- Roof over the open scanning slot round a robot's base, which is 510 x 780 with 50 mm corners.
- Datum: centre of the base.
- Below: posts with M8 bolts at (±45, ±210) and with M5 screws at (±160, ±210). No other support may stand in the slot.
- Above: two bars, 25.4 wide, lie along x = ±45 over the full length. They have M5 threads at y = ±365, open downward. On them lies the lowest deck of a rack, 490 x 776.
- Two lidar heads, 54 across, end 5.5 mm below it at (-175, -315) and (175, 315).
- Cables rise at (0, -290) and (0, 350) through 32 mm holes in the lid beneath.
- Someone may lean on a corner with 200 N. It must not stay bent or rest on a lidar.
- 50 a year, kept light.

The corners decide this plate, since they stick out past every post. I cut it flat from 4.76 mm 6061-T6, stronger than the usual folding alloy, and it needs no folds.

The outline is 506 x 776 with 48 mm corners. Three large windows, all under the deck, leave strips 46 wide round the edge and across the posts. A corner is then held by its end strip, screwed up to the bars, and by its side strip, which runs to the posts. Through its screw hole the end strip is 40 wide, a modulus of 151 mm³. If it takes half of 200 N at 195 mm from that screw, it sees 100 x 195/151 = 129 MPa, against about 240. How far the corner sinks toward the lidar is to be tested with a weight.

The front cables pass through a window. At the rear they would meet the end strip, so a notch 40 wide goes round them. M5 holes are 6 mm, to take up scatter between posts and bars.

The part in FreeCAD (millimetres):

```python
"""Top plate. Roofs the lidar slot. Eight posts and the two bars above carry it; 200 N on a corner must neither bend it for good nor lay it on a lidar."""

import FreeCAD as App
import Part
from FreeCAD import Vector

T_PLATE = 4.76
CLEAR = {3: 3.4, 4: 4.5, 5: 5.5, 6: 6.6, 8: 9.0}
SIDES = (-1, 1)
POST_Y = 210
OUTER_POST_X = 160
TOP_PLATE = (506, 776, 48)
TOP_STRIP = 46
TOP_SCREW_Y = 365
HARNESS_Y = (-290, 350)
RACK_X = 45


def rect(u0, u1, v0, v1, r, start=-1, end=T_PLATE + 1):
    """A rectangular block between its edges, with round corners, from start to end along z."""
    corner = Vector(min(u0, u1), min(v0, v1), start)
    block = Part.makeBox(abs(u1 - u0), abs(v1 - v0), end - start, corner)
    upright = [e for e in block.Edges if e.BoundBox.ZLength > (end - start) / 2]
    return block.makeFillet(r, upright)


def centred(w, h, r, start=-1, end=T_PLATE + 1):
    return rect(-w / 2, w / 2, -h / 2, h / 2, r, start, end)


def holes(spots, d):
    return [Part.makeCylinder(d / 2, T_PLATE + 2, Vector(u, v, -1)) for u, v in spots]


def grid(du, dv):
    return [(a * du / 2, b * dv / 2) for a in SIDES for b in SIDES]


POSTS = grid(2 * RACK_X, 2 * POST_Y)
OUTER_POSTS, TOP_SCREWS = grid(2 * OUTER_POST_X, 2 * POST_Y), grid(2 * RACK_X, 2 * TOP_SCREW_Y)

x, y = (size / 2 - TOP_STRIP for size in TOP_PLATE[:2])
plate = centred(*TOP_PLATE, start=0, end=T_PLATE)
for hole in holes(POSTS, CLEAR[8]) + holes(OUTER_POSTS + TOP_SCREWS, CLEAR[5] + 0.5):
    plate = plate.cut(hole)
plate = plate.cut(centred(2 * x, 2 * POST_Y - TOP_STRIP, 35))  # lightening, under the lowest deck
for s in SIDES:
    plate = plate.cut(rect(-x, x, s * (POST_Y + TOP_STRIP / 2), s * y, 35))
plate = plate.cut(rect(-20, 20, y - 20, HARNESS_Y[1] + 14, 8))  # the rear harness passes clear of it

result = plate.removeSplitter()
Part.show(result)
```
